Atop a servo motor, this box leads cables from the motor's housing to a power socket and a signal elbow, earths both and keeps out splashes; 5,000 a year. Its datum is the centre of its underside, on a bare seat that starts 40.6 mm in front: M4 threads lie on a 66 mm square, a 30 × 50 mm opening is centred 9 mm behind, and a 1 mm gasket needs 0.2 mm of squeeze. The socket's 48.09 mm shank, 7 mm long, is pressed in from one side, its axis 31.2 mm up and its collar 40 mm out; the elbow, 25.5 mm square with M2.5 screws on a 19.8 mm square and an 8 mm way, bears 29.5 mm in front, 18 mm to the other side and 24.2 mm up.

A hollow box with a round mouth, made 5,000 times a year, suits die casting in A380. The room inside opens downward and its walls lean by 1.5°, so its core draws out through the foot. One slide forms the mouth.

The barrel is 55 mm in diameter, which leaves 3.5 mm round the socket's 48 mm seat; elsewhere its wall is about 3 mm. The foot is 80 mm square and 8 mm thick, with pockets under its wings against thick spots.

The gasket lies in a recess 0.8 mm deep. The foot closes metal to metal, which sets the squeeze and earths the box. The foot's screws stand outside the recess, so they need no seals.

The elbow gets a flat milled pad. Its screw holes end in two ribs inside, which keep them blind and tight. The pad's upright corners have a radius of 3 mm. With 2 mm, the one farthest from the mouth would overhang the sink of a foot screw by 0.3 mm, and the pin that cores this sink couldn't draw out upward; with 3 mm it clears the pin by 0.1 mm. In return, the sides of the elbow's flange overhang the milled flat by up to 0.7 mm, outside the screws. Foot, mouth and pad are masked when the box is painted, because the earth path runs through them.

The part in build123d (millimetres):

```python
"""Connector housing."""

import functools
import math
from build123d import *

STOCK = 0.5  # left on die castings for machining
DRAFT = 1.0  # outer faces of castings and mouldings
CORE_DRAFT = 2.0
ROOT_R = 1
LEAD_IN = 0.5
PITCH = {2.5: 0.45, 3: 0.5, 4: 0.7, 6: 1.0, 8: 1.25}
CLEAR = {2.5: 2.9, 3: 3.4, 4: 4.5, 6: 6.6}
BODY = 140
GASKET_SET = 0.8
FOOT, FOOT_T, FOOT_R, FOOT_PITCH = 80, 8, 1.5, 66
FOOT_SCREW = 4
FOOT_SINK_D = 8
FOOT_SINK = 4
FOOT_POCKET, FOOT_POCKET_PITCH = (4.5, 48, 4), 68  # under each wing
FOOT_RECESS = (59, 77, 4.5)
BARREL_D, BARREL_HEIGHT, BARREL_L, BARREL_WALL, BARREL_EDGE = 55, 101, 77, 3, 2
FOOT_SEAT_DEPTH = 0.2
FOOT_HEIGHT = BODY / 2 - FOOT_SEAT_DEPTH
BARREL_Z = BARREL_HEIGHT - FOOT_HEIGHT
MARK = (1.2, 10, 0.5)  # index rib over the mouth
SHELL_SEAT_D = 48
SHELL_SEAT_L = 7
ELBOW_Y, ELBOW_HEIGHT, ELBOW_PAD = 18, 94, 29.5
ELBOW_Z = ELBOW_HEIGHT - FOOT_HEIGHT
ELBOW_FLANGE = 25.5
ELBOW_PITCH = 19.8
ELBOW_SCREW, ELBOW_SCREW_L = 2.5, 8
ELBOW_THREAD_L = 5.8
ELBOW_RIB_W = 5.5
ELBOW_RIB_X = 21
WAY_D = 8
DOWN = (Align.CENTER, Align.CENTER, Align.MAX)


def slope(length, angle=CORE_DRAFT):
    """What a drafted face gives way over that length."""
    return length * math.tan(math.radians(angle))


def polar(radius, angle):
    return radius * math.cos(math.radians(angle)), radius * math.sin(math.radians(angle))


def corners(pitch):
    return [(x * pitch / 2, y * pitch / 2) for x, y in ((1, 1), (-1, 1), (-1, -1), (1, -1))]


def tap_drill(d):
    return round(d - PITCH[d] + 0.001, 1) if d > 2.5 else d - PITCH[d]


def drilled_depth(d, depth):
    return depth + 2 * PITCH[d]


def blind_thread(d, depth):
    """Cuts a tapped blind hole at each active location, into its -z."""
    Cylinder(d / 2, depth, align=DOWN, mode=Mode.SUBTRACT)
    Cylinder(tap_drill(d) / 2, drilled_depth(d, depth), align=DOWN, mode=Mode.SUBTRACT)


def cored_hole(d, depth):
    """Cuts the tapered hole of a core pin at each active location, into its -z."""
    Cone(d / 2 - slope(depth), d / 2, depth, align=DOWN, mode=Mode.SUBTRACT)


def level(builder, z):
    """The largest flat face at that height."""
    return builder.faces().filter_by(Plane.XY).filter_by_position(Axis.Z, z - 0.01, z + 0.01).sort_by(SortBy.AREA)[-1]


ROOM_END = BARREL_L - FOOT / 2 - BARREL_WALL


def arch(d, plane):
    """A barrel of that diameter on drafted walls that stand on the foot's underside."""
    x, z = polar(d / 2, 1.5)
    spread = x + slope(BARREL_Z + z + STOCK, 1.5)
    with BuildSketch(plane) as shape:
        with BuildLine():
            ThreePointArc((x, BARREL_Z + z), (0, BARREL_Z + d / 2), (-x, BARREL_Z + z))
            Polyline((-x, BARREL_Z + z), (-spread, -STOCK), (spread, -STOCK), (x, BARREL_Z + z))
        make_face()
    return shape.sketch


def leaning(y, angle):
    """A plane across the barrel that leans by its draft."""
    return Plane((0, y, BARREL_Z), x_dir=(1, 0, 0), z_dir=(0, *polar(1, angle)))


@functools.cache
def connector_room():
    with BuildPart() as room:
        extrude(arch(BARREL_D - 2 * BARREL_WALL, Plane.XZ), FOOT / 2, both=True)
        split(bisect_by=leaning(ROOM_END, 1.5), keep=Keep.BOTTOM)
        fillet([e for e in room.faces().sort_by(Axis.Y)[-1].edges() if e.center().Z > 0], ROOT_R)
        split(bisect_by=leaning(SHELL_SEAT_L - FOOT / 2, -1.5))
        # two ribs keep the elbow's screw holes blind
        top = BARREL_Z + BARREL_D / 2
        height = top - ELBOW_Z + (ELBOW_PITCH + ELBOW_RIB_W) / 2
        with BuildSketch(Plane.XY.offset(top)):
            with Locations((-BARREL_D / 2, ELBOW_Y)), GridLocations(0, ELBOW_PITCH, 1, 2):
                SlotCenterToCenter(BARREL_D - 2 * ELBOW_RIB_X - ELBOW_RIB_W, ELBOW_RIB_W + 2 * slope(height, 1.5))
        extrude(amount=-height, taper=1.5, mode=Mode.SUBTRACT)
    return room.part


@functools.cache
def connector_casting():
    mouth = Plane.XZ.offset(FOOT / 2 + STOCK)
    with BuildPart() as casting:
        extrude(arch(BARREL_D, mouth), -FOOT)
        split(bisect_by=leaning(BARREL_L - FOOT / 2, DRAFT), keep=Keep.BOTTOM)
        fillet([e for e in casting.faces().sort_by(Axis.Y)[-1].edges() if e.center().Z > 0], BARREL_EDGE)
        with BuildSketch(Plane.XY.offset(-STOCK)) as foot:
            with Locations((0, -STOCK)):
                Rectangle(FOOT, FOOT + 2 * STOCK)
            fillet(foot.vertices().group_by(Axis.Y)[-1], FOOT_R)
        extrude(amount=FOOT_T + STOCK, taper=CORE_DRAFT)
        split(bisect_by=mouth, keep=Keep.BOTTOM)
        fillet([e for e in level(casting, FOOT_T).edges() if abs(e.center().X) < BARREL_D / 2 + 1 and -FOOT / 2 < e.center().Y < FOOT / 2 - 1], ROOT_R)
        # pad for the signal elbow, and the index rib
        with BuildSketch(Plane.XY.offset(FOOT_T - 1)):
            with Locations((-ELBOW_PAD - 2 * STOCK, ELBOW_Y)):
                RectangleRounded(2 * BARREL_WALL + 1, ELBOW_FLANGE + 1.5, 3, align=(Align.MIN, Align.CENTER))  # clear of a foot screw's sink
        extrude(amount=ELBOW_Z + ELBOW_FLANGE / 2 - FOOT_T + 1, taper=DRAFT)
        with BuildSketch(Plane.XY.offset(BARREL_Z + BARREL_D / 2 - MARK[2])):
            with Locations((0, MARK[1] / 2 + 2 - FOOT / 2)):
                Rectangle(MARK[0] + MARK[2], MARK[1])
        extrude(amount=2 * MARK[2], taper=15)
        add(connector_room(), mode=Mode.SUBTRACT)
        with Locations(mouth), Locations((0, BARREL_Z)):
            cored_hole(SHELL_SEAT_D - 1.6 * STOCK, SHELL_SEAT_L + 2)
        with BuildSketch(Plane.XY.offset(-STOCK)):
            with GridLocations(FOOT_POCKET_PITCH, 0, 2, 1):
                RectangleRounded(*FOOT_POCKET[:2], 2)
        extrude(amount=FOOT_POCKET[2] + STOCK, taper=5, mode=Mode.SUBTRACT)
        fillet(casting.edges(Select.LAST).group_by(Axis.Z)[-1], ROOT_R)
        with Locations((0, 0, FOOT_T)), Locations(*corners(FOOT_PITCH)):
            cored_hole(FOOT_SINK_D, FOOT_SINK)
    return casting.part


pad = Plane((-ELBOW_PAD, ELBOW_Y, ELBOW_Z), x_dir=(0, -1, 0), z_dir=(-1, 0, 0))
mouth = Plane.XZ.offset(FOOT / 2)
with BuildPart() as housing:
    add(connector_casting())
    split(bisect_by=Plane.XY)
    split(bisect_by=mouth, keep=Keep.BOTTOM)
    with Locations(mouth), Locations((0, BARREL_Z)):
        CounterSinkHole(SHELL_SEAT_D / 2, SHELL_SEAT_D / 2 + LEAD_IN, SHELL_SEAT_L + 2, 90)
    with Locations(*corners(FOOT_PITCH)):
        Hole(CLEAR[FOOT_SCREW] / 2)
    with BuildSketch():
        RectangleRounded(*FOOT_RECESS)
    extrude(amount=GASKET_SET, mode=Mode.SUBTRACT)
    with Locations(pad):
        with Locations((0, FOOT_T + 1 - ELBOW_Z)):
            Box(2 * ELBOW_FLANGE, BARREL_D, 2, align=(Align.CENTER, Align.MIN, Align.MIN), mode=Mode.SUBTRACT)
        Hole(WAY_D / 2, ELBOW_SCREW_L)
        with Locations(*corners(ELBOW_PITCH)):
            blind_thread(ELBOW_SCREW, ELBOW_THREAD_L)

result = housing.part
```
